Behind the plastic bezel of a cabinet's control panel, one part must carry a text display and a stick-on five-key membrane pad, and close a 256 x 100 mm opening in the door whose centre is 5 mm above the part's own. Measured from the part's centre, the display shows an 80 x 24 mm field at (−60, 36) and has M3 fixings 108 x 29 mm apart about the same point, and the pad's 12 mm wide tail passes back at (−10, −2). The bezel leaves a space of 282 x 134 mm with 12 mm corners, its 3.5 mm screws pass at (±90, ±61.5) and (±135.5, −17), and a thumb presses with about 20 N.

The keys need a firm, flat backing. Aluminium 5052-H32, 2 mm thick, gives it: a 100 mm wide strip across the 100 mm opening bends less than 0.1 mm under 20 N. It needs no folds, so the laser cuts it complete.

At 280 x 132 mm with 11 mm corners it drops into the bezel with 1 mm all round and laps the door's opening by at least 11 mm. The six 4 mm holes let the bezel's screws pass, so they clamp the plate between bezel and door.

A window of 80 x 24 mm frames the text. Four 4.2 mm holes round it take pressed-in M3 standoffs, which finish flush at the front so that the pad sticks down flat. The pad's tail goes through a 20 x 4 mm slot.

The model, in CadQuery:

```python
"""Display plate."""

import cadquery as cq

BEZEL = (286, 138, 16, 14)
BEZEL_BOSSES = [(x, y) for x in (-90, 90) for y in (-61.5, 61.5)] + [(-135.5, -17), (135.5, -17)]
PLATE = (280, 132, 2)
LCD_AT = (-60, 36)
LCD_VIEW = (80, 24)
LCD_HOLES = (108, 29)
TAIL_AT = (-10, -2)

plate = (
    cq.Workplane("XY")
    .box(*PLATE, centered=(True, True, False))
    .edges("|Z")
    .fillet(BEZEL[3] - 3)
)

boss_holes = cq.Workplane("XY").pushPoints(BEZEL_BOSSES).circle(2).extrude(PLATE[2])
tail_slot = cq.Workplane("XY").center(*TAIL_AT).slot2D(20, 4).extrude(PLATE[2])  # for the keypad's tail
lcd_window = (
    cq.Workplane("XY")
    .center(*LCD_AT)
    .rect(*LCD_VIEW)
    .extrude(PLATE[2])
    .edges("|Z")
    .fillet(1)
)
lcd_holes = (
    cq.Workplane("XY")
    .center(*LCD_AT)
    .rarray(*LCD_HOLES, 2, 2)
    .circle(2.1)
    .extrude(PLATE[2])
)

result = plate.cut(boss_holes).cut(tail_slot).cut(lcd_window).cut(lcd_holes)
```
